This plate closes the gear rooms on the right side of a tracked pool robot and carries two wheels. Datum: y from the robot's middle, rear positive; z from the pool floor; x outward from the rims of the gear rooms. All in mm.

- Wheel bushes: bore 22.65 at x 2.5, narrowing evenly to 22.2 at x 23.9, at y ±131.5, z 51. Each needs a stop against turning and a screwed end disc.
- Track pull: 80 N on each wheel, at x 19.5; 170 N for a moment if the track jams.
- Wheel gears, 89 across, begin at x 4. Between 32 and 73 across they are hollow to x 13.5, which leaves room for screw heads.
- Screw bosses (y, z): −153, 74.5; −96.5, 15; −96.5, 85.8; 36.5, 76; 113.5, 26; 113.5, 76; 163.5, 51.
- Gear rooms: the front one ends at y 49, the rear one begins at y 101. Their rims reach from z 10 to 92 (down to 7.5 under the front wheel), with ends round about the wheels' axles. The front room is 76 across inside.
- A recess in the mouth of the rear room, round at its rear, flat in front at y 104, 76.6 across and concentric with the rear wheel, sets its gear mesh.
- Pinion, 33 across, passes at y 75, z 61; idler gear, 43 across, at y −69.5, z 51. The idler's larger gear, behind the plate, reaches x −2.9.
- Outer cover: two screws at y ±38, z 51, seated at x 27.
- Hull drains empty behind y −34 to 30, z 23 to 75.
- Rooms must flood, drain and shed sand.
- 40,000 a year.

Both wheels sit on one piece, so their distance comes from one mould. It is moulded in ASA. The plate is 2.5 mm thick, because the wheel gears start at x 4.

Each journal is 22.5 mm across at its root and hollow, with a wall of about 2.5 mm and a screw boss inside its end. A jammed track's 170 N acts 17 mm from the plate's face: 2,890 N mm / 709 mm³ = 4.1 MPa. Low lugs at the foot stop the bush from turning.

Behind the rear journal a pad, 76.3 mm across, enters the recess with about 0.15 mm a side. This places the rear wheel's gear; the seven screws only clamp.

A notch clears the pinion and a 46.4 mm hole clears the idler. Two outer ribs, 8 mm high, stiffen the plate lengthwise. Seven upright slots pass the hull's drain water. Four notches at the lower edge let sand out, and two 4 mm holes near the top let air escape.

The part in CadQuery (millimetres):

```python
"""Right track frame. Closes the gear rooms (the front pod and the rear arm) and carries both journals.

The program's x is the brief's y, its y is the brief's z, and its z is the brief's x; z = 0 lies on the rooms' rims.
"""

import math
import cadquery as cq

SIDES = (1, -1)
WALL, DRAFT = 3, 0.6
PILOT, CLEAR, BOSS = 3.3, 4.6, 8.6
AXLE_Y, AXLE_Z = 131.5, 51
JOURNAL_D = 22.5
JOURNAL_END = 167.4
COVER_X = 177
MODULE = 2
PINION_TEETH, RING_TEETH = 14, 43
SMALL_TEETH = 19
DRIVE_SLOPE = 10
DRIVE_SPAN = MODULE * (PINION_TEETH + RING_TEETH) / 2 + 0.2  # the track's pull takes up the 0.2 in the wheel's bush
DRIVE_Y = AXLE_Y - DRIVE_SPAN * math.cos(math.radians(DRIVE_SLOPE))
DRIVE_Z = AXLE_Z + DRIVE_SPAN * math.sin(math.radians(DRIVE_SLOPE))
IDLER_Y, IDLER_Z = MODULE * (RING_TEETH + SMALL_TEETH) / 2 - AXLE_Y, AXLE_Z
POD_R = 41
POD_X = 143.5
WINDOW_W = 52
FRAME_T, FRAME_PAD = 2.5, 1.8
FRAME_SCREWS = [(-153, 74.5), (-96.5, 15), (-96.5, 85.8), (36.5, 76), (113.5, 26), (113.5, 76), (163.5, AXLE_Z)]
FRAME_DRAINS = [(-130, 34), (-76, 24), (36, 16), (AXLE_Y, 16)]  # middle and length of the notches that flood and drain the pods and the rear arms, and let sand out
COVER_SCREWS = [(-38, AXLE_Z), (38, AXLE_Z)]


def block(length, width, z0, z1, at, r=0.0, draft=DRAFT):
    """A drafted pad, rib or pocket at each point, at its full size on z0."""
    outline = cq.Sketch().rect(length, width)
    if r:
        outline = outline.vertices().fillet(r)
    return cq.Workplane("XY", origin=(0, 0, z0)).pushPoints(at).placeSketch(outline).extrude(z1 - z0, taper=draft)


def peg(d, z0, z1, at, draft=DRAFT):
    """A drafted boss or cored hole at each point, at its full size on z0."""
    return cq.Workplane("XY", origin=(0, 0, z0)).pushPoints(at).circle(d / 2).extrude(z1 - z0, taper=draft)


end, post = JOURNAL_END - POD_X, COVER_X - POD_X - 6.5
axles = [(s * AXLE_Y, AXLE_Z) for s in SIDES]

frame = (
    cq.Workplane("XY")
    .center(0, AXLE_Z)
    .slot2D(2 * AXLE_Y + 2 * POD_R - 1, 2 * POD_R - 1)
    .extrude(FRAME_T)
    .cut(block(WINDOW_W, 2 * (DRIVE_Z + 19), 0, FRAME_T, [(DRIVE_Y, 0)], 8, 0))  # notch for the pinion
    .cut(cq.Workplane("XY").center(0, 32).rarray(10, 1, 7, 1).slot2D(22, 5, 90).extrude(FRAME_T))  # the hull's drains empty through these
)

# pads behind the journals; the rear one is a close pilot in its arm, and sets the drive's mesh
pads = (
    peg(2 * (POD_R - WALL + 0.15), 0, -FRAME_PAD, axles[:1], 0)
    .union(peg(2 * (POD_R - WALL - 0.3), 0, -FRAME_PAD, axles[1:], 0))
    .cut(block(WINDOW_W + 2 * WALL - 0.15, 2 * POD_R, 0, -FRAME_PAD, [(DRIVE_Y, AXLE_Z)], draft=0))
    .cut(peg(BOSS + 1, 0, -FRAME_PAD, FRAME_SCREWS, 0))
)

frame = (
    frame.union(pads)
    .union(block(150, 2, FRAME_T, FRAME_T + 8, [(10, AXLE_Z + POD_R - 5)]))
    .union(block(86, 2, FRAME_T, FRAME_T + 8, [(-18, AXLE_Z - POD_R + 5)]))
    .union(block(66, 2, 0, -2.5, [(-7, AXLE_Z + s * (POD_R - WALL - 1.3)) for s in SIDES], draft=5))
)
for y, length in FRAME_DRAINS:
    frame = frame.cut(block(length, 34, FRAME_T, -FRAME_PAD, [(y, 0)], 4, 1))

frame = (
    frame.cut(peg(46.4, FRAME_T, -FRAME_PAD, [(IDLER_Y, IDLER_Z)], 1))
    .cut(peg(4, FRAME_T, -FRAME_PAD, [(-78, AXLE_Z + 35), (AXLE_Y, AXLE_Z + 33)], 1))  # the air leaves the pods here
    .union(peg(JOURNAL_D, FRAME_T, end, axles))
    .union(block(JOURNAL_D + 7, 4, FRAME_T, FRAME_T + 1.1, axles))  # lugs that key the bush
    .cut(peg(JOURNAL_D - 5, -FRAME_PAD, end - WALL, axles))
    .union(peg(BOSS, end - WALL, end - 13, axles))
    .cut(peg(PILOT + 0.1, end, end - 13, axles))
    .union(peg(BOSS + 0.6, FRAME_T, post, COVER_SCREWS))
    .cut(peg(PILOT + 0.15, post, post - 13, COVER_SCREWS))
    .cut(peg(CLEAR, 0, post - 13, COVER_SCREWS))
    .cut(peg(CLEAR, 0, FRAME_T, FRAME_SCREWS, 0))
)

result = frame
```
